A cutting tool rides on a short spring-loaded slide. A block at each end of its rail holds a guide rod above it, and the front one also limits the travel.

- Datum: the mounting plate's top face, on the rail's centreline. The plate is 12 mm thick, with two 4.5 mm holes, 9 mm either side of that line, screwed from below.
- The rail is 15 mm wide. Its carriage is 34 wide and reaches from 4 to 28 mm above the plate; it runs against the front block with its end cap. The tool's bracket, which the rod passes through, is then 25.7 mm from that block.
- The guide rod's axis is 48.5 mm up, along the rail. The rod has an M5 thread in its end and butts against the block. The spring lies round the rod, is 22 mm outside and bears on the rear block.
- The tool's motor passes 80 mm above the plate.
- Load: 84 N along the rod, shared by both blocks through the rod.
- Sap and splashes. 100 a year.

Two jobs meet in one plain block: a hole for the rod's screw, and round it a face for the spring or, in front, for the sleeve that stops the tool.

The block is 30 mm wide, 10 thick and 58 tall. It is wider than spring and sleeve, and leaves 9.5 mm above the rod's axis for the screw's head, well under the motor. The spring's rim stands 1.5 mm over the rear block's top edge; the rest of the coil has its seat.

By itself, the front block would stop the carriage on its end cap, which is plastic, guides the balls round and is not made to serve as a stop; the spring still pushes with 62 N there. So the rod's designer is asked for a stainless sleeve 26.7 mm long, 10.5 bore and 16 outside, on the rod between the tool's bracket and the front block: the bracket then stops 1 mm before the cap touches, and the stroke is 19 mm instead of 20. The sleeve bears on the block round the rod's end, and its rim stays 1.5 mm below the block's top edge. The slide must not be built without this sleeve.

If one block had to take all 84 N, its foot would see 84 × 48.5 = 4.1 N m, on 500 mm³: 8 MPa. The thickness comes from the M4 threads in the foot, which need metal on both sides. They are 10 mm deep, so M4 × 20 screws through the plate engage by 8 mm.

The rod's hole is 5.5 mm. Its play lets the rod find its own line before the screws are tightened.

Flat 6061 bar is sawn, faced, drilled and tapped. The same block fits both ends, since it is symmetrical.

The part in CadQuery (millimetres):

```python
"""Slide stop."""

import cadquery as cq

PITCH = {2.5: 0.45, 3: 0.5, 4: 0.7, 5: 0.8, 6: 1, 8: 1.25, 10: 1.5, 12: 1.5, 16: 1.5, 22: 1.5}
CLEAR = {2.5: 2.9, 3: 3.4, 4: 4.5, 5: 5.5, 6: 6.6, 8: 9, 10: 11}
BAR = 45
TOP_CHEEK_T = 12
CHEEK_Y = BAR / 2 + TOP_CHEEK_T
GUIDE_Y = 83
STOP_BLOCK, STOP_SCREWS = (10, 30, 58), 18


def tap_drill(m):
    return round(m - PITCH[m], 1) if m != 2.5 else 2.05


def tapped(wp, points, m, depth):
    """A blind thread, with its tap drill two pitches deeper."""
    return (
        wp.pushPoints(points)
        .hole(m, depth)
        .pushPoints(points)
        .hole(tap_drill(m), depth + 2 * PITCH[m])
    )


stop = (
    cq.Workplane("XY")
    .box(*STOP_BLOCK, centered=(True, True, False))
    .faces(">X")
    .workplane(origin=(0, 0, GUIDE_Y - CHEEK_Y))
    .hole(CLEAR[5])
)
stop = tapped(
    stop.faces("<Z").workplane(origin=(0, 0, 0)),
    [(0, -STOP_SCREWS / 2), (0, STOP_SCREWS / 2)],
    4,
    10,
)

result = stop
```
